- Guides the plunger in a walking robot's foot and sets its stroke: 1.8 mm, whatever the scatter of the printed housing.
- Heights from the sole's tip:
  - the plunger has a 24 mm head with its top at 8.5 when released, and a 5.9 mm stem;
  - a clip on the stem has its underside at 25.5 when released;
  - the spring, 10.6 mm outside and 9.2 mm inside, stands on the head and is 8.0 mm high when released;
  - the housing has a 9.00 mm bore from 18 to 25, with a flat 18 mm boss round its lower end.
- Design load: a stalled leg presses the sole with 26 N; up to 15 N of that can act sideways at the tip.
- Fine sand may reach it, so no grease. It is made for 30 feet a year.

Both ends of this part are stops, so both are turned. The nose ends at 10.3, 1.8 mm above the plunger's head; the top, at 25.5, meets the clip. Stroke then depends on lathe lengths and the clip's thickness, not on the print.

Acetal slides dry on a metal stem, with no grease to hold sand. The 6 mm bore closes by about 0.03 mm when the guide is pressed in and leaves 0.07 mm of play. At 15.2 mm it is 2.5 diameters long, which resists jamming under side load.

The 9.08 mm shank is pressed into the 9 mm bore. Printing alone can't hold that fit, as it scatters by about 0.2 mm: a bore 0.1 mm too wide lets the guide drop out, and one 0.2 mm too tight closes it on the stem. So the housing's bore must be printed at 8.7 mm and reamed to 9.00 mm before the guide goes in. A 12.4 mm flange seats on the boss, so upward load goes through a shoulder and not through the press fit. The spring bears on the flange's other face and is centred by the 8.4 mm nose.

Inside its chamfers the nose's ring has 13.6 mm², so 26 N gives 1.9 MPa.

The model, in OpenSCAD:

```openscad
// Foot guide. Both stops are its turned ends: the plunger's head meets its nose, which keeps the robot's weight off the switch above the stem, and the clip its top.

$fn = 96;

LEAD_IN = 0.3;
STROKE = 1.8;  // the plunger's way from one stop to the other
HEAD_TOP = 8.5;
GUIDE_BORE = 6;
GUIDE_NOSE_D = 8.4;
GUIDE_FLANGE_D = 12.4;
GUIDE_D = 9.08;
GUIDE_FLANGE_LOW = 16.5;
GUIDE_FLANGE_TOP = 18;
GUIDE_TOP = 25.5;
SPRING_FITTED = GUIDE_FLANGE_LOW - HEAD_TOP;
GUIDE_LOW = GUIDE_FLANGE_LOW - (SPRING_FITTED - STROKE);

module guide() {
    rotate_extrude()
        polygon([
            // nose
            [GUIDE_BORE / 2 + LEAD_IN, GUIDE_LOW],
            [GUIDE_NOSE_D / 2 - LEAD_IN, GUIDE_LOW],
            [GUIDE_NOSE_D / 2, GUIDE_LOW + LEAD_IN],
            [GUIDE_NOSE_D / 2, GUIDE_FLANGE_LOW],
            // flange
            [GUIDE_FLANGE_D / 2, GUIDE_FLANGE_LOW],
            [GUIDE_FLANGE_D / 2, GUIDE_FLANGE_TOP],
            // body
            [GUIDE_D / 2, GUIDE_FLANGE_TOP],
            [GUIDE_D / 2, GUIDE_TOP - LEAD_IN],
            [GUIDE_D / 2 - LEAD_IN, GUIDE_TOP],
            // bore
            [GUIDE_BORE / 2, GUIDE_TOP],
            [GUIDE_BORE / 2, GUIDE_LOW + LEAD_IN],
        ]);
}

guide();
```
